A rack shelf's support arm slides along the shelf's side wall and is locked by M6 screws driven from inside the shelf; this part takes the screw on the far side, where no spanner reaches. Taking the arm's outer face as datum, the arm is 2 mm thick with a slot 8.2 mm wide, and the 1.5 mm wall behind it has a 9.5 mm square hole. The screw's head bears on the wall 3.5 mm behind the datum, and its tip ends 2.5 mm in front. There is 3.5 mm of room outside the datum, 10 mm of arm above and below the screw axis, and 5 mm of arm beyond the slot's end. The part must stay in the slot when the screw is out, slide along it and never turn. Tightening to 4 N·m gives 3.3 kN of clamp. Indoor use; 16,000 a year.

With 3.5 mm of room outside, the nut has to be flat there and find the rest of its thread inside the slot. A 16 mm flange, 2.5 mm thick, bears on both sides of the slot: 3.3 kN over 76 mm² is 43 MPa. It also stays on the arm at the slot's end.

An 8 mm square neck runs in the slot with 0.1 mm a side, so it cannot turn. It reaches 3.1 mm back, 0.4 mm short of the screw head, so the head clamps the wall and not the nut. Its end is flared to 9 mm square. That is too wide for the slot, yet it enters the wall's hole, and 0.2 mm of slack lets the nut slide.

I cold-head it from C10C, a low-carbon steel ductile enough to flare, then pierce, tap and zinc plate it before flaring it into the arm. A countersink 8 mm wide and 1 mm deep thins the neck's end and keeps the flaring off the thread, of which 4.6 mm remains.

The model, in OpenSCAD:

```openscad
// Nut. Sliding nut M6. Its flange bears on the support at z = 0; its neck runs in the slot, and its rim keeps it there.

$fn = 96;

SCREW_D = 6;
NUT_D = 16;
NUT_H = 2.5;
NUT_EDGE_R = 0.5;
NECK = 8;  // square; it ends short of the screw's head, which clamps the wall
NECK_L = 3.1;
NECK_R = 1;
RIM = 9;  // the neck's flared end, which lies in the square hole
RIM_H = 0.9;
RIM_BORE = 8;

eps = 0.01;

module rounded_square(side, r) {
    offset(r = r) square(side - 2 * r, center = true);
}

module flange() {
    rotate_extrude()
        hull() {
            square([NUT_D / 2, NUT_H - NUT_EDGE_R]);
            square([NUT_D / 2 - NUT_EDGE_R, NUT_H]);
            translate([NUT_D / 2 - NUT_EDGE_R, NUT_H - NUT_EDGE_R]) circle(r = NUT_EDGE_R);
        }
}

module neck() {
    translate([0, 0, -NECK_L])
        linear_extrude(NECK_L + eps) rounded_square(NECK, NECK_R);
}

module rim() {
    translate([0, 0, -NECK_L])
        linear_extrude(RIM_H) rounded_square(RIM, NECK_R);
}

// Screw hole with a 90 degree countersink at the rim
module screw_hole() {
    csk_h = (RIM_BORE - SCREW_D) / 2;
    translate([0, 0, -NECK_L - eps]) {
        cylinder(d = SCREW_D, h = NECK_L + NUT_H + 2 * eps);
        cylinder(r1 = RIM_BORE / 2 + eps, r2 = SCREW_D / 2, h = csk_h + eps);
    }
}

module nut() {
    difference() {
        union() {
            flange();
            neck();
            rim();
        }
        screw_hole();
    }
}

nut();
```
